- A swinging blade that holds a shock absorber in the path of a 1,000 kg skid that overruns its conveyor.
- Datum: the pivot, a 17 mm square motor shaft good for 12 Nm.
- Shut, the absorber (M33 × 1.5 body) stands 170 mm to one side and 170 mm up.
- To open, the blade swings down by 25 degrees. Everything must then lie lower than 145 mm above the pivot.
- It moves in a 22 mm slot between two walls. The outer wall backs it up to 115 mm above the pivot, from 60 to 280 mm aside; the inner wall backs its lower edge.
- Force on the absorber: 10 kN, toward the outer wall.
- The motor must not carry the impact.
- 40 a year.

The impact goes into the walls. The blade leans on the outer wall's top edge, and its heel on the inner wall. The absorber stands 55 mm above that edge, so the bending moment is 10,000 × 0.055 = 550 Nm. There the blade is 91 mm wide and 20 thick: 550,000 / (91 × 20² / 6) = 91 MPa, comfortable for S355. In the 22 mm slot, 20 mm leaves 1 mm a side.

The plate is laser-cut. It is widest low down, where the heel bears, and narrows toward the absorber to save weight. With the absorber it weighs about 5 kg, so holding it takes roughly 5 × 9.81 × 0.15 = 7 Nm of the motor's 12.

The pivot hole is a 17.3 mm square in a 30 mm radius eye. The absorber screws into a thread in the blade. Swung down by 25 degrees, the highest corner lies under 120 mm.

CAD program (CadQuery, mm):

```python
"""Skid stop. Its head leans on the outer wall, and the heel under it on the inner wall."""

import cadquery as cq

BLADE_T = 20
BLADE_Y = 170
BLADE_H = 170
BLADE_EYE = 30
ABSORBER_D = 33
ACTUATOR_SQUARE = 17

back, top = -BLADE_Y - BLADE_EYE, BLADE_H + BLADE_EYE

eye = cq.Workplane("XY").circle(BLADE_EYE).extrude(BLADE_T)
actuator = (
    cq.Workplane("XY")
    .rect(ACTUATOR_SQUARE + 0.3, ACTUATOR_SQUARE + 0.3)
    .extrude(BLADE_T)
    .edges("|Z")
    .fillet(1)
)

blade = (
    cq.Workplane("XY")
    .polyline([(0, -BLADE_EYE), (0, BLADE_EYE), (-BLADE_Y / 2, 2 * BLADE_EYE), (back + 55, top), (back, top), (back, -12)])
    .close()
    .extrude(BLADE_T)
    .edges("|Z")
    .filter(lambda e: e.Center().x < -1)
    .fillet(15)
    .union(eye)
    .cut(actuator)
    .faces(">Z")
    .workplane(origin=(-BLADE_Y, BLADE_H, BLADE_T))
    .hole(ABSORBER_D)
)

result = blade
```
